- Holds the spectrometer and the front optics of a radiometer. The same part must serve an upward sensor with a diffuser and a downward one with a lens.
- Datum: its rear face, which seats on the housing's shoulder. The housing's nipple enters it: Ø31.9 with two O-rings for 11.5 mm, then M30 × 1 to 22 mm.
- Spectrometer: body 21 × 13 × 16 mm, with a 1/4-36 threaded nose 6 mm long. The slit is at the nose's foot.
- Lens: Ø10, 3.5 mm thick, its flat side 8 mm from the slit.
- Either front end has an M24 × 1 inside thread, 7.5 mm deep or more, and a Ø36 rim. The diffuser's flange ends 0.1 mm beyond the barrel's tip and needs a 16 × 2 O-ring under it. The lens's front end has a 25 × 2 O-ring in its own rim, which seals on the barrel's shoulder round the nose.
- The air round the optics must reach the desiccant behind the spectrometer.
- IP68; 80 a year.

The distance from slit to lens sets the focus, so one part should carry both. The spectrometer screws against a floor 27 mm from the datum and the lens sits on a ledge at 35 mm, which gives the 8 mm without adjustment. In the upward sensor the ledge stays empty.

The barrel is turned from 6061. Its rear has a Ø32 seal bore 12 mm deep, then M30 × 1 to 24 mm, 2 mm more than the nipple needs, so the faces seat metal to metal. The front is an M24 × 1 nose 7 mm long on a Ø36 shoulder. A recess in its tip, Ø20.8 and 1.4 mm deep, takes the diffuser's O-ring and squeezes it by a quarter.

Two Ø1.5 holes beside the lens lead to a shallow Ø17 recess under the spectrometer. The recess is wider than the 13 mm body, so air gets past to the desiccant. Two flats, 34 mm across, take a spanner.

The part in CadQuery (millimetres):

```python
"""Head barrel. The spectrometer screws into its floor by its nose, and bridges the recess that the by-pass holes open into; in the lower sensor the lens sits over it."""

import cadquery as cq

LEAD_IN = 0.5
FINE = 1  # pitch of the threads that join turned pieces
RELIEF_W, RELIEF_UNDER = 2, 1.6  # groove behind a fine thread: width, and how much smaller across
FLATS, FLATS_L = 34, 8  # spanner flats on the sensors' screwed ends
HOLE_EDGE = 0.3
SMALL_BORE = 32
MOUTH_STEP, RAMP_L = 1, 1.5  # how much wider the seal bore starts, and the length of the ramp
BODY_D = 36
NIPPLE_SEAL_L = 12
NIPPLE_M = 30
NIPPLE_L = 22
BARREL_L = 32
BARREL_ROOM, NOSE_M, NOSE_L, NOSE_RECESS_D, NOSE_RECESS = 27, 24, 7, 20.8, 1.4
BYPASS_D, BYPASS_R, BYPASS_ROOM_D, BYPASS_ROOM = 1.5, 6.9, 17, 1  # the optics breathe past the spectrometer to the desiccant and the test plug
LENS_D = 10
LENS_BACK = 8
SMA_M = 6.35
NOSE_Z = BARREL_L + NOSE_L
LENS_Z = BARREL_ROOM + LENS_BACK


def flats(across, z0, z1):
    """Two flats on a round piece, toward +x and -x."""
    return (
        cq.Workplane("XY", origin=(0, 0, z0))
        .pushPoints([(side * across, 0) for side in (-1, 1)])
        .rect(across, 2 * across)
        .extrude(z1 - z0)
    )


BYPASS_HOLES = [(0, side * BYPASS_R) for side in (-1, 1)]
SMA_Z = BARREL_ROOM + BYPASS_ROOM
RECESS_Z = NOSE_Z - NOSE_RECESS

# half section: (radius, height)
outside = [
    (BODY_D / 2, 0),
    (BODY_D / 2, BARREL_L - LEAD_IN),
    (BODY_D / 2 - LEAD_IN, BARREL_L),
    ((NOSE_M - RELIEF_UNDER) / 2, BARREL_L),
    ((NOSE_M - RELIEF_UNDER) / 2, BARREL_L + RELIEF_W),
    (NOSE_M / 2, BARREL_L + RELIEF_W),
    (NOSE_M / 2, NOSE_Z - LEAD_IN),
    (NOSE_M / 2 - LEAD_IN, NOSE_Z),
]
inside = [
    (NOSE_RECESS_D / 2, NOSE_Z),
    (NOSE_RECESS_D / 2, RECESS_Z),
    ((LENS_D + 0.1) / 2 + HOLE_EDGE, RECESS_Z),
    ((LENS_D + 0.1) / 2, RECESS_Z - HOLE_EDGE),
    ((LENS_D + 0.1) / 2, LENS_Z),
    (SMA_M / 2, LENS_Z),
    (SMA_M / 2, SMA_Z + HOLE_EDGE),
    (SMA_M / 2 + HOLE_EDGE, SMA_Z),
    (BYPASS_ROOM_D / 2, SMA_Z),
    (BYPASS_ROOM_D / 2, BARREL_ROOM),
    ((NIPPLE_M - FINE) / 2, BARREL_ROOM),
    ((NIPPLE_M - FINE) / 2, NIPPLE_L + 2),
    (NIPPLE_M / 2, NIPPLE_L + 2),
    (NIPPLE_M / 2, NIPPLE_SEAL_L),
    (SMALL_BORE / 2, NIPPLE_SEAL_L),
    (SMALL_BORE / 2, RAMP_L),  # the ramp squeezes the O-rings
    ((SMALL_BORE + MOUTH_STEP) / 2, 0),
]

barrel = (
    cq.Workplane("XZ")
    .polyline(outside + inside)
    .close()
    .revolve(360, (0, 0, 0), (0, 1, 0))
)

bypass = (
    cq.Workplane("XY", origin=(0, 0, SMA_Z))
    .pushPoints(BYPASS_HOLES)
    .circle(BYPASS_D / 2)
    .extrude(RECESS_Z - SMA_Z)
)

result = barrel.cut(bypass).cut(flats(FLATS, BARREL_L - FLATS_L, BARREL_L))
```
